Please design the foot that goes under each leg tip of a five-legged salon chair. It stands on tile, vinyl or wood, which it must not scratch, and gets dragged over joints when the chair is moved. Water, hair colour and disinfectant lie on the floor.

Above it is a steel plate, 8 mm thick, with its underside level and 11 mm above the floor. The plate has one M8 tapped hole right through, and the leg is hollow above it. The foot must be replaceable from below with no access from above. One foot may carry 1,400 N. We use 10,000 a year.

Polypropylene is kind to floors and stands up to the salon's liquids, and 10,000 a year suits injection moulding. I mould the glide round a standard M8 × 16 hexagon bolt, head down. 13 mm of thread stands out, enough to pass through the 8 mm plate.

The body is 41 mm across and 11 mm high, to fill the height under the plate. A solid disc would sink as it cools, so it is cored from below, leaving a 3 mm top and rim round a 21 mm boss. The boss leaves 3 mm of plastic beyond the corners of the bolt's head and 2.7 mm under it, so no steel reaches the floor. Boss and rim stand on about 460 mm², so 1,400 N gives 3.0 MPa. The lower edge has a 2 mm radius to ride over joints. Sides and core have 2° of draft.

CAD program (OpenSCAD, mm):

```openscad
// Glide.

$fn = 96;

DRAFT = 1;
GLIDE_D = 41;
GLIDE_H = 11;
GLIDE_ROUND = 4;
GLIDE_WALL = 3;
GLIDE_BOSS_D = 21;
STUD_L = 16;
STUD_D = 8;
HEAD_FLATS = 13;
HEAD_H = 5.3;

CORE_ROUND = 1.5;
eps = 0.01;

slope = tan(2 * DRAFT);
core_h = GLIDE_H - GLIDE_WALL;
core_r = GLIDE_D / 2 - GLIDE_WALL;
boss_r = GLIDE_BOSS_D / 2;

// circle of radius r at height z, touching the drafted outer wall
module wall_round(r, z) {
    translate([GLIDE_D / 2 - z * slope - r / cos(2 * DRAFT), z])
        circle(r);
}

module body() {
    rotate_extrude()
        hull() {
            square([boss_r, GLIDE_H]);
            wall_round(GLIDE_ROUND, GLIDE_H - GLIDE_ROUND);
            wall_round(GLIDE_WALL - 1, GLIDE_WALL - 1);
        }
}

// cored from below
module core() {
    below = 2 * CORE_ROUND; // keeps the lower rounded corners outside the body
    rotate_extrude()
        offset(r = CORE_ROUND) offset(delta = -CORE_ROUND)
            polygon([
                [boss_r - below * slope, -below],
                [core_r + below * slope, -below],
                [core_r - core_h * slope, core_h],
                [boss_r + core_h * slope, core_h]
            ]);
}

// hex bolt, head down
module bolt() {
    translate([0, 0, core_h - eps])
        cylinder(d = STUD_D, h = STUD_L + eps);
    translate([0, 0, core_h - HEAD_H])
        cylinder(d = HEAD_FLATS / cos(30), h = HEAD_H, $fn = 6);
}

difference() {
    body();
    core();
    bolt();
}
```
